- Job: carries the keys on a pocket carabiner. Single keys go on and off by hand, without tools.
- Keys: heads up to 2.5 mm thick, holes from 5 mm.
- It hangs loose round a bar 3 mm wide and 4.6 mm thick, in a loop with 6 mm of free space.
- To take the whole bunch off, it is led through an opening of 3.7 mm. At an opening of 2 mm it must still be held in.
- Worst load: a 50 N tug between the keys and the bar.
- It lives in pockets, with sweat and rain, and must be light.
- Quantity: 3,000 a year.

A key has to thread on by hand, so the ring is one strand that winds twice round in a single plane. It is laser-cut from 3 mm Ti-6Al-4V sheet, which doesn't rust and flexes far before it yields. Outside it is an octagon, 28 mm across flats; the bore is 22.4 mm.

At the flats the band is 2.8 mm wide, so it passes the 3.7 mm opening but not one of 2 mm. Its largest diagonal, at the corners, is 4.9 mm, which a 5 mm key hole clears.

A 0.4 mm slit leaves two strands of 1.2 mm. If the crossover's side carried nothing, the other would see 50 x 12.6 / 1.44 = 440 MPa, against 825 MPa yield.

A 2.5 mm key head means lifting a strand's end by 3 + 2.5 = 5.5 mm. The outer end should take that; the inner one probably stays bent, so keys go on from the outer end.

The model, in FreeCAD:

```python
"""Ring."""

import FreeCAD as App
import Part
from FreeCAD import Vector
from math import cos, radians, sin, sqrt, tan

middle_r = 1
ring_flats, ring_t = 28, 3
ring_bore = 22.4
slit_flats, slit, slit_r = 25.2, 0.4, 3
ring_corner_r, ring_edge_r = 0.8, 0.25
cross_x, cross_angle, cross_width = 2.9, 30, 1.2  # the crossover from the inner strand to the outer
exit_x, mouth = 4.3, 1.5  # the gaps at the outer and at the inner strand's end


def way(angle):
    return Vector(cos(radians(angle)), sin(radians(angle)), 0)


def leg(hypotenuse, other):
    return sqrt(hypotenuse**2 - other**2)


def meet(a, a_angle, b, b_angle):
    """Where two lines cross, each given by a point and an angle."""
    along = (b - a).cross(way(b_angle)).z / way(a_angle).cross(way(b_angle)).z
    return a + way(a_angle) * along


def meet_circle(point, angle, centre, radius):
    """Where a line, given by a point and an angle, leaves a circle."""
    nearest = meet(point, angle, centre, angle + 90)
    return nearest + way(angle) * leg(radius, (nearest - centre).Length)


def path(corners):
    """The edges of an open path through corners: (place, rounding)."""
    edges = []
    last = corners[0][0]
    for (before, _), (place, rounding), (after, _) in zip(corners, corners[1:], corners[2:]):
        if rounding:
            back = (before - place).normalize()
            ahead = (after - place).normalize()
            half = back.getAngle(ahead) / 2
            start = place + back * (rounding / tan(half))
            middle = place + (back + ahead).normalize() * (rounding / sin(half) - rounding)
            end = place + ahead * (rounding / tan(half))
            edges.append(Part.LineSegment(last, start).toShape())
            edges.append(Part.Arc(start, middle, end).toShape())
            last = end
        else:
            edges.append(Part.LineSegment(last, place).toShape())
            last = place
    edges.append(Part.LineSegment(last, corners[-1][0]).toShape())
    return edges


def ring_outline():
    """One strand that winds twice round: its outer turn is an octagon, its inner one has a round bore."""
    rim, outer, inner = (
        [way(22.5 + 45 * k - 90) * (flats / 2 / cos(radians(22.5))) for k in range(8)]
        for flats in (ring_flats, slit_flats + slit, slit_flats - slit)
    )
    slit_under, cross_under, cross_over, strand_end = (
        Vector(cross_x, -slit_flats / 2, 0) + way(90 - cross_angle) * (step - slit / 2)
        for step in (0, slit, slit + cross_width, slit + cross_width + mouth)
    )
    bore_r = ring_bore / 2
    centre = Vector(0, 0, 0)

    # the rounding between the crossover and the bore
    across = way(90 - cross_angle) * middle_r
    nose = meet_circle(cross_over - across, -cross_angle, centre, bore_r + middle_r)
    nose_start = nose + across
    nose_end = nose * (bore_r / (bore_r + middle_r))
    nose_middle = nose + (nose_start + nose_end - nose * 2).normalize() * middle_r
    bore_end = meet_circle(strand_end, -cross_angle, centre, bore_r)

    outer_turn = [
        (Vector(exit_x + slit / 2, -ring_flats / 2, 0), 0),
        *((corner, ring_corner_r) for corner in rim),
        (Vector(exit_x - slit / 2, -ring_flats / 2, 0), 0),
        (meet(slit_under, -cross_angle, Vector(exit_x - slit / 2, 0, 0), 90), 0),
        (meet(slit_under, -cross_angle, outer[-1], 0), middle_r),
        *((corner, slit_r + slit / 2) for corner in outer[:0:-1]),
        (meet(cross_over, -cross_angle, outer[0], 45), ring_corner_r),
        (nose_start, 0),
    ]
    bore = [
        Part.Arc(nose_start, nose_middle, nose_end).toShape(),
        Part.Arc(nose_end, Vector(0, bore_r, 0), bore_end).toShape(),
    ]
    inner_turn = [
        (bore_end, 0),
        (meet(strand_end, -cross_angle, inner[0], 45), 0),
        *((corner, slit_r - slit / 2) for corner in inner[1:]),
        (meet(cross_under, -cross_angle, inner[-1], 0), middle_r + slit),
        (meet(cross_under, -cross_angle, Vector(exit_x + slit / 2, 0, 0), 90), slit),
        outer_turn[0],
    ]
    return Part.Wire(path(outer_turn) + bore + path(inner_turn))


outline = ring_outline()
outline.translate(Vector(0, 0, -ring_t / 2))
ring = Part.Face(outline).extrude(Vector(0, 0, ring_t))
flat_edges = [edge for edge in ring.Edges if edge.BoundBox.ZLength < ring_t / 2]
ring = ring.makeFillet(ring_edge_r, flat_edges)

result = ring
Part.show(result)
```
